We need a holder for the switch that tells a tilling robot its front bumper has been pushed. Two go in each machine, 400 a year.

Take the bumper rod's axis and the rear face of the hull's front wall as datums. The wall is 2.5 mm mild steel. The switch is an M12 x 1 barrel, 60 mm long, threaded for 48 mm from its sensing face. It stands upright above the rod, with its axis 16.5 mm behind the wall and its face 22 mm above the rod's axis. That leaves 2 mm to the flag on the rod, and the gap must be adjustable and then stay put. The switch's two nuts are 15 mm across flats and 2.5 mm thick.

A guide flange, 70 mm across and 6 mm thick, sits on the wall round the rod. Allow for a 100 N tug on the cable. The place is damp and dusty.

The holder only has to reach out from the wall and offer a stiff, level seat for two nuts. A flat plate does that: laser-cut S235, welded to the wall along its 30 mm edge and painted with the hull. No fold is needed.

The hole is 12.5 mm, 16.5 mm from the wall. The nuts are 17 mm over their corners, so a plate 30 mm wide and 30 mm long carries them fully, and they still turn almost 8 mm clear of the wall.

I make it 6 mm thick so that the 2 mm gap holds. A 100 N tug across the switch's upper end, 34 mm above the plate's middle, bends the root with 3.4 N m, or 19 MPa. The two free corners are rounded to 6 mm.

With its underside 45 mm above the rod's axis, it clears the guide flange by 10 mm and grips the barrel near the middle of its thread. The gap can then be set either way.

The model, in OpenSCAD:

```openscad
// Switch tab. The rear face of the wall is at y = 0. The underside is at z = 0, which lies 45 above the rod's axis.

$fn = 96;

GUIDE_BOSS = 13;
SWITCH_LAP = 3.5;
TAB = 30;
TAB_T = 6;
CORNER_R = 6;
HOLE_D = 12.5;

eps = 0.01;

module outline() {
    hull() {
        translate([-TAB / 2, 0])
            square([TAB, TAB - CORNER_R]);
        for (x = [-1, 1])
            translate([x * (TAB / 2 - CORNER_R), TAB - CORNER_R])
                circle(r = CORNER_R);
    }
}

difference() {
    linear_extrude(TAB_T)
        outline();
    translate([0, GUIDE_BOSS + SWITCH_LAP, -eps])
        cylinder(d = HOLE_D, h = TAB_T + 2 * eps);
}
```
